Where a linear module's pulley block has no motor on it, its 68 mm bore must be closed against dust and fingers, by a part that a fitter presses in by hand and takes out again when the motor changes sides. The bore has a groove of 69 mm diameter from 5 to 7.65 mm below the block's face and a retaining ring from 10.3 mm down; in the middle, turning coupling jaws of 39.8 mm diameter end 0.5 mm below the face. Four M6 holes on an 86 mm circle, 7.6 mm wide at their mouths, stay free for the motor; yearly need 1,800.

A snap-in cap with no screws suits moulding in PA6, which is tough enough for tabs that are bent again and again.

The rim is 75 mm across, which closes the bore and stops short of the M6 holes. The cap stands 2.5 mm proud with a 2 mm wall, so its inside lies 0.5 above the block's face and 1 mm from the turning jaws.

A spigot 7.5 mm long centres it with 0.15 mm of play all round, and ends well before the retaining ring. Slits 1.5 mm wide free two tabs in it, each 14 mm wide, whose barbs reach 0.4 mm beyond the bore into the groove. The barbs' upper sides slope by 30 degrees, so they let go when the rim is lifted. A notch of 6 × 1 mm under the rim, right above one tab, takes the screwdriver.

CAD program (CadQuery, mm):

```python
"""Cover. Its rim lies on z = 0. Two tabs of the spigot snap into a groove of the bore; their ramps let go when the rim is prised up."""

import math
import cadquery as cq

BORE_D = 68  # H7: the bearings' seat and the motor's pilot
SNAP_DEPTH = 5
COVER_D, COVER_T, COVER_WALL, COVER_R = 75, 2.5, 2, 2
COVER_SPIGOT, COVER_SPIGOT_WALL, COVER_PLAY = 7.5, 1.3, 0.15
TAB_W, TAB_SLIT, BARB, BARB_RAMP = 14, 1.5, 0.4, 30  # two sprung tabs
PRY_W, PRY_H, PRY_L = 6, 1, 2.5  # notch for a screwdriver under the rim, at the tab on +y
UP = (True, True, False)

bore, draft, ramp = BORE_D / 2, 0.1, math.tan(math.radians(BARB_RAMP))
spigot, floor = bore - COVER_PLAY, COVER_T - COVER_WALL
inside, root = spigot - COVER_SPIGOT_WALL, COVER_PLAY + 2 * draft

below = cq.Workplane("XY", origin=(0, 0, -COVER_SPIGOT))
barbs = (
    cq.Workplane("XZ")
    .polyline([
        (bore - root, root * ramp - SNAP_DEPTH), (bore + BARB, -BARB * ramp - SNAP_DEPTH), (bore + BARB, -BARB * ramp - SNAP_DEPTH - 0.5),
        (spigot - draft, -COVER_SPIGOT), (bore - root, -COVER_SPIGOT),
    ])
    .close()
    .revolve(360, (0, 0, 0), (0, 1, 0))
    .intersect(below.box(TAB_W, COVER_D, COVER_SPIGOT, centered=UP))
)

half = (
    cq.Sketch()
    .polygon([
        (0, COVER_T), (COVER_D / 2, COVER_T), (COVER_D / 2, 0), (spigot, 0), (spigot - draft, -COVER_SPIGOT),
        (inside + draft, -COVER_SPIGOT), (inside, floor), (0, floor), (0, COVER_T),
    ])
    .vertices(cq.selectors.NearestToPointSelector((COVER_D / 2, COVER_T, 0)))
    .fillet(COVER_R)
    .reset()
    .vertices(cq.selectors.NearestToPointSelector((inside, floor, 0)))
    .fillet(floor)
    .reset()
)

slits = below.rarray(TAB_W + TAB_SLIT, 1, 2, 1).box(TAB_SLIT, COVER_D, COVER_SPIGOT, centered=UP)
notch = cq.Workplane("XY", origin=(0, COVER_D / 2, 0)).box(PRY_W, 2 * PRY_L, PRY_H, centered=UP)

result = (
    cq.Workplane("XZ")
    .placeSketch(half)
    .revolve(360, (0, 0, 0), (0, 1, 0))
    .union(barbs)
    .cut(slits)
    .cut(notch)
)
```
